Under a camera drone, four rubber buffers isolate the camera mount from rotor vibration. One plate joins the buffers to the block from which the mount hangs.

Datum: the plate's centre, on the buffers' upper faces.

- Buffers: M4 studs pointing up at x ±52, y ±52 mm, faces 10 mm across.
- Block, underneath: four M3 screws from above at x ±12, y ±24.
- Height: connectors hang overhead, so everything must stay within 11 mm above the datum.
- Load: mount and heaviest camera weigh 71 N; a hard landing multiplies that by five.
- The plate should be stiff compared with the rubber, and light.
- Quantity: 5,000 a year. Outdoor use.

The load goes from the middle to four points 73.5 mm out, so the plate is a 64 mm square with four diagonal arms, 18 mm wide, and nothing between them.

A flat 2.8 mm arm would be soft where it leaves the square. A crowned rib, 3 mm wide and up to 6 mm high, runs along each arm. At the square's corner it is still 3.5 mm high and makes the section about four times as stiff. In a hard landing each buffer takes 89 N, about 31 mm from there: 2.7 N m and about 97 MPa. The ribs start at a ring round a 12 mm centre hole. With them the plate is 8.8 mm high, inside the 11 mm allowed.

Die casting in A380 gives ribs and all nine holes at once, 4.4 mm for the studs and 3.4 mm for the screws. All of it draws in one direction, so the die needs no slides. Straight through 2.8 mm, the plate's edge and the nine holes would drag in the die. So the edge leans in by 1° toward the ribs' side, and the holes widen toward it by 2° a side, which makes them 0.2 mm larger at the top.

The model, in CadQuery:

```python
"""Damper plate."""

import math
import cadquery as cq

DAMPER_AT = 52
BLOCK_SCREWS = [(x, y) for x in (-12, 12) for y in (-24, 24)]

DAMPERS = [(x, y) for x in (-DAMPER_AT, DAMPER_AT) for y in (-DAMPER_AT, DAMPER_AT)]
DAMPER_PLATE_T = 2.8

reach = DAMPER_AT * math.sqrt(2)


def outline(z, inset):
    """A square with a round-ended arm out to each damper, at height z."""
    half = 32 - inset
    r = 9 - inset
    root = half - r * math.sqrt(2)  # where an arm leaves the side of the square
    near, far = DAMPER_AT - r / math.sqrt(2), DAMPER_AT + r / math.sqrt(2)
    wire = cq.Workplane("XY", origin=(0, 0, z)).moveTo(half, -root)
    for c, s in ((1, 0), (0, 1), (-1, 0), (0, -1)):
        start, arm, tip, back, end = [
            (c * x - s * y, s * x + c * y)
            for x, y in ((half, root), (far, near), (far, far), (near, far), (root, half))
        ]
        wire = wire.lineTo(*start).lineTo(*arm).threePointArc(tip, back).lineTo(*end)
    return wire.close().val()


# the edge leans in by 1 degree
plate = cq.Workplane(obj=cq.Solid.makeLoft([outline(0, 0), outline(DAMPER_PLATE_T, 0.05)], True))

for d, places in ((4.4, DAMPERS), (3.4, BLOCK_SCREWS), (12, [(0, 0)])):  # these widen upward by 2 degrees a side
    hole = cq.Solid.makeCone(d / 2, d / 2 + 0.1, DAMPER_PLATE_T)
    plate = plate.cut(cq.Workplane("XY").pushPoints(places).eachpoint(hole))

# a small flat, where the gate is trimmed
flat = (
    cq.Workplane("XY", origin=(*DAMPERS[2], 0))
    .moveTo((8 + 9.1) / 2, 0)
    .rect(9.1 - 8, 4)
    .extrude(DAMPER_PLATE_T, taper=1)
)
plate = plate.union(flat)

# crowned ribs
crown = (
    cq.Workplane("XZ")
    .polyline([(24, 9), (reach - 6, DAMPER_PLATE_T), (reach - 6, 9)])
    .close()
    .extrude(5, both=True)
)
rib = (
    cq.Workplane("XY", origin=(0, 0, DAMPER_PLATE_T))
    .moveTo((9 + reach - 8) / 2, 0)
    .rect(reach - 8 - 9, 3)
    .extrude(6, taper=3)
    .cut(crown)
)
for a in range(45, 360, 90):
    plate = plate.union(rib.rotate((0, 0, 0), (0, 0, 1), a))

ring = (
    cq.Workplane("XZ")
    .polyline([(8, DAMPER_PLATE_T), (11.5, DAMPER_PLATE_T), (11.1, DAMPER_PLATE_T + 6), (8.4, DAMPER_PLATE_T + 6)])
    .close()
    .revolve(360, (0, 0, 0), (0, 1, 0))
)

result = plate.union(ring)
```
